- Housing of a small pneumatic parallel gripper: cylinder, jaw guide and switch holder in one. 500 a year, 8 bar at most.
- Datum: rear face, on the piston's axis.
- A 12 mm piston works between a plug, held by a circlip from 1.2 to 2.3 mm and ending at 7.3 mm, and a washer from 30.5 to 32 mm. When shut, its head reaches 28.5 mm.
- The 6 mm rod needs a 6 × 1.5 mm O-ring in front of the washer, then a bush 8 mm across and 6 mm long.
- A cam, 20 × 5 mm, starts at 44.5 mm; it moves 6 mm forward and, at assembly, 3 mm back.
- Two jaws slide sideways on wings 10.92 mm wide and 4.92 mm deep, starting at 51.5 mm, with 8.2 mm necks.
- Rear mount: M3 at (−8.2, −3.5) and (8.2, 3.5); 2.5 mm dowels at the mirrored corners.
- Two round 4 mm switches; two M3 air fittings on one side.

The switch slots run the full length, so I put them in the section. A solid 32 × 15 mm bar of 6063 is extruded with a 4.3 mm slot in each narrow side, sawn to 60 mm and milled from three sides. Anodising protects the bore and jaw guide from wear.

Everything on the piston's axis is bored from the rear in one line: 12 mm for the piston, 8.5 mm for the O-ring, 8 mm for the bush, then 6.4 mm clear of the rod. Cylinder and rod guide are therefore concentric. The wall over the bore is 1.5 mm, and 8 bar puts 0.8·6/1.5 = 3.2 MPa in it.

A T-slot, 11 mm wide with an 8.4 mm neck, crosses the nose and guides both jaws. Behind it a 21 × 8 mm pocket begins at 41 mm, so the cam can draw back its 3 mm.

The ports enter at 9.5 and 29.5 mm. The front one opens in the 2 mm between head and washer.

The part in OpenSCAD (millimetres):

```openscad
// Gripper body.

$fn = 96;
eps = 0.01;

THREAD_D = 3;
PITCH = 0.5;  // ISO metric
DRILL_POINT = 140;
RUNOUT = 2.5;  // pitches of core hole under a blind thread
EDGE = 0.3;  // broken edges and lead-ins
RING_EDGE = 0.2;
SMALL_DOWEL_D = 2.5;
DOWEL_DEPTH = 4.6;
CIRCLIP_SLOT = 1.1;
CIRCLIP_GROOVE_D = 12.5;
SLOT_D = 4.3;
SLOT_MOUTH = 3.2;
SLOT_DEPTH = 2.5;
BORE_D = 12;
GLAND_BORE = 6.4;
BUSH_D = 8;
BUSH_L = 6;
GRIP_L = 60;
GRIP_W = 32;
GRIP_T = 15;
GRIP_CORNER = 0.5;
GRIP_SLOT_Z = -2;
GRIP_SLOT_LAND = [5, 0.3];  // each switch slot opens in a shallow groove: wide, deep
GRIP_SCREWS = [for (side = [-1, 1]) [side * 8.2, side * 3.5]];
GRIP_THREAD = 6.5;
GRIP_DOWELS = [for (p = GRIP_SCREWS) [p[0], -p[1]]];
GRIP_BORE_L = 32;
GRIP_CLIP = 1.2;
GRIP_PORTS = [9.5, 29.5];  // M3
GRIP_PORT_Z = 3.5;
GRIP_PORT_THREAD = 4;
GRIP_PORT_D = 1.5;
GRIP_PORT_DEPTH = 12.5;
GRIP_RING_W = 2;
GRIP_ROD_RING_D = 8.5;
GRIP_BUSH_X = GRIP_BORE_L + GRIP_RING_W;
CAM_X = 44.5;
CAM_BACK = 3;  // the cam's slots, which take the jaws' pins, are open in front: until the plug is in, the cam goes so far back and lets the pinned jaws slide in
CAM_POCKET_X = CAM_X - CAM_BACK - 0.5;  // its floor
CAM_POCKET = [21, 8, 2.1];  // long, wide, corner
TEE_X = 51.5;
TEE_H = 5;
TEE_W = 11;
TEE_NECK = 8.4;

function core(d) = d - PITCH;
function point_l(d) = d / 2 / tan(DRILL_POINT / 2);

// Places whose z axis points out of the face, for a hole or a screw.
module on_back(y, z) {
    translate([0, y, z]) rotate([0, -90, 0]) children();
}

module on_side(x, z) {
    translate([x, -GRIP_W / 2, z]) rotate([90, 0, 0]) children();
}

// A flat-bottomed or through hole, with a lead-in.
module bore(d, depth, lead = 0) {
    translate([0, 0, -depth]) cylinder(d = d, h = depth + eps);
    if (lead > 0)
        translate([0, 0, -lead])
            cylinder(r1 = d / 2, r2 = d / 2 + lead + eps, h = lead + eps);
}

// A blind hole that ends in the drill's point.
module drill(d, depth, lead = 0) {
    bore(d, depth, lead);
    translate([0, 0, -depth - point_l(d)])
        cylinder(r1 = 0, r2 = d / 2, h = point_l(d));
}

// A blind thread with its core hole.
module tap(d, depth) {
    drill(core(d), depth + RUNOUT * PITCH);
    bore(d, depth);
}

module dowel_hole(d) {
    drill(d, DOWEL_DEPTH, RING_EDGE);
}

module rounded_rectangle(w, h, r) {
    offset(r = r) square([w - 2 * r, h - 2 * r], center = true);
}

// About its centre, open toward +y.
module c_slot() {
    circle(d = SLOT_D);
    translate([-SLOT_MOUTH / 2, 0]) square([SLOT_MOUTH, SLOT_DEPTH + 1]);
}

module gripper_section() {
    difference() {
        rounded_rectangle(GRIP_W, GRIP_T, GRIP_CORNER);
        for (side = [-1, 1]) {
            translate([side * (GRIP_W / 2 - SLOT_DEPTH), GRIP_SLOT_Z])
                rotate(-90 * side) c_slot();
            translate([side * GRIP_W / 2, GRIP_SLOT_Z])
                square([2 * GRIP_SLOT_LAND[1], GRIP_SLOT_LAND[0]], center = true);
        }
    }
}

difference() {
    rotate([90, 0, 90]) linear_extrude(GRIP_L) gripper_section();

    // cylinder, rod seal and the bush's seat
    on_back(0, 0) {
        bore(BORE_D, GRIP_BORE_L, EDGE);
        bore(GRIP_ROD_RING_D, GRIP_BUSH_X);
        bore(BUSH_D, GRIP_BUSH_X + BUSH_L);
        bore(GLAND_BORE, CAM_POCKET_X + eps);
        translate([0, 0, -GRIP_CLIP - CIRCLIP_SLOT])
            cylinder(d = CIRCLIP_GROOVE_D, h = CIRCLIP_SLOT);
    }

    for (at = GRIP_SCREWS)
        on_back(at[0], at[1]) tap(THREAD_D, GRIP_THREAD);
    for (at = GRIP_DOWELS)
        on_back(at[0], at[1]) dowel_hole(SMALL_DOWEL_D);
    for (x = GRIP_PORTS)
        on_side(x, GRIP_PORT_Z) {
            drill(GRIP_PORT_D, GRIP_PORT_DEPTH);
            tap(THREAD_D, GRIP_PORT_THREAD);
        }

    // the jaws' T-slot
    translate([TEE_X, -GRIP_W / 2 - eps, -TEE_W / 2])
        cube([TEE_H, GRIP_W + 2 * eps, TEE_W]);
    translate([TEE_X, -GRIP_W / 2 - eps, -TEE_NECK / 2])
        cube([GRIP_L - TEE_X + eps, GRIP_W + 2 * eps, TEE_NECK]);

    translate([CAM_POCKET_X, 0, 0]) rotate([90, 0, 90])
        linear_extrude(TEE_X - CAM_POCKET_X + eps)
            rounded_rectangle(CAM_POCKET[0], CAM_POCKET[1], CAM_POCKET[2]);
}
```
